Two aluminium housings of a pneumatic gripper have to come together in the same position each time they are opened and closed, in coolant mist. Each of these parts, 3,000 a year, sits half in one housing and half in the other, in facing seats of 8 H7 that are 2.5 mm deep on each side; the two places are 52 mm apart, an M4 mounting screw may pass down the middle of each, and separate screws clamp the housings and carry the load.

A solid dowel would block the mounting screw, so this is a plain ring. The outside is 7.98 mm, which slides into an 8 H7 seat by hand with 0.02 mm to spare at the seat's lower limit.

The two seats together are 5.0 mm deep. At 4.8 mm long the sleeve can never hold the housings apart, and it is trapped once they close. The 5.3 mm bore passes an M4 screw freely and leaves a wall of 1.3 mm, enough for a piece that only locates.

It is turned from 303 stainless bar and parted off in one chucking, which keeps bore and outside concentric. The steel does not rust in the mist and cuts cleanly. Both ends have 0.3 mm chamfers outside, so it starts easily in either seat.

CAD program (build123d, mm):

```python
"""Centring sleeve. Locates the spring housing on the housing."""

import math
from build123d import *

LEAD_IN = 0.3
DRILL_POINT = 140
SLEEVE_D, SLEEVE_BORE, SLEEVE_L = 7.98, 5.3, 4.8
LOW = (Align.CENTER, Align.CENTER, Align.MIN)


def hole(*steps, mouth=LEAD_IN, point=False):
    """The room of a hole that runs down from z = 0: a (diameter, depth) for each step."""
    radius = steps[0][0] / 2
    outline, z = [(0, 0), (radius + mouth, 0)], -mouth
    for d, depth in steps:
        outline += [(d / 2, z), (d / 2, -depth)]
        z = -depth
    outline.append((0, z - point * steps[-1][0] / 2 / math.tan(math.radians(DRILL_POINT / 2))))
    with BuildPart() as room:
        with BuildSketch(Plane.XZ):
            Polygon(*dict.fromkeys(outline), align=None)
        revolve(axis=Axis.Z)
    return room.part


def cut(room, *places):
    """Takes a hole out of the part at each place."""
    with Locations(*places):
        add(room, mode=Mode.SUBTRACT)


with BuildPart() as sleeve:
    Cylinder(SLEEVE_D / 2, SLEEVE_L, align=LOW)
    chamfer(sleeve.edges().filter_by(GeomType.CIRCLE), LEAD_IN)
    cut(hole((SLEEVE_BORE, SLEEVE_L), mouth=0), (0, 0, SLEEVE_L))

result = sleeve.part
```
